A sheet-metal hood stands on the 12 mm steel deck of a demolition robot and has to come off for service. This part fixes the hood's lower edge to the deck at eleven points.

Requirements:

- The hood's skin is 2 mm thick and rests on the deck. At each point it has a 12 mm hole, 28 mm above the deck's top face.
- An M10 x 16 button-head screw with a 2 mm washer goes in from outside. No one can reach a nut inside.
- The part stands on the deck, against the skin's inner face.
- It should take a sideways push of 1 kN at the screw, as when someone leans on the hood.
- Vibration from the breaker, dust and wash water.
- 660 a year.

With no hand inside, the thread has to be in the part itself. I use a small upright plate of 10 mm S355, laser-cut, tapped M10 and welded to the deck along its straight foot. The screw passes 4 mm of washer and skin, so 12 mm of it is left to fill the whole 10 mm thread. Medium-strength thread locker, renewed each time the hood goes back on, keeps it from shaking loose.

The plate is 40 mm wide and 46 mm high, with the hole 28 mm above its foot. A push of 1 kN there bends the plate at its foot at 1,000 × 28 / 667 mm³ = 42 MPa. The weld carries more. The outer face must stay bare for the skin, so a fillet of 4 mm throat runs along the inner face and round both ends, up to the outer face. Its section is about 361 mm³, which makes 1,000 × 28 / 361 = 78 MPa. That is a third of the 240 MPa or so that a fillet in S355 may carry, and low enough for a weld that is shaken and only now and then leaned on. The upper corners are rounded to 12 mm.

The skin's 12 mm hole leaves 1 mm all round the screw. That takes up the spread of eleven welded places, so the lugs need no machining after welding.

The part in FreeCAD (millimetres):

```python
"""Hood lug. Y points up, and the origin is the middle of the screw's hole, so the foot on the deck is at y = -28.
The face at z = 10 lies against the skin."""

import FreeCAD as App
import Part
from FreeCAD import Vector

PLATE = 10
HEAVY = 12
CHEEK_T = 15
SEAT_T = 25
RAIL_TOP = 300
RING_H = 46
RING_STEP = 10
PILOT_H = 3
SEAT_TOP = RAIL_TOP + SEAT_T - PILOT_H
DECK_TOP = SEAT_TOP + RING_H + RING_STEP + CHEEK_T - PILOT_H + HEAVY
SCREW_Z = 430
LUG = (40, 46)

foot = DECK_TOP - SCREW_Z
top = foot + LUG[1]

lug = Part.makeBox(LUG[0], LUG[1], PLATE, Vector(-LUG[0] / 2, foot, 0))
corners = [e for e in lug.Edges
           if abs(e.CenterOfMass.y - top) < 0.01 and abs(e.CenterOfMass.z - PLATE / 2) < 0.01]
lug = lug.makeFillet(12, corners)
lug = lug.cut(Part.makeCylinder(10 / 2, PLATE + 2, Vector(0, 0, -1)))

result = lug
Part.show(result)
```
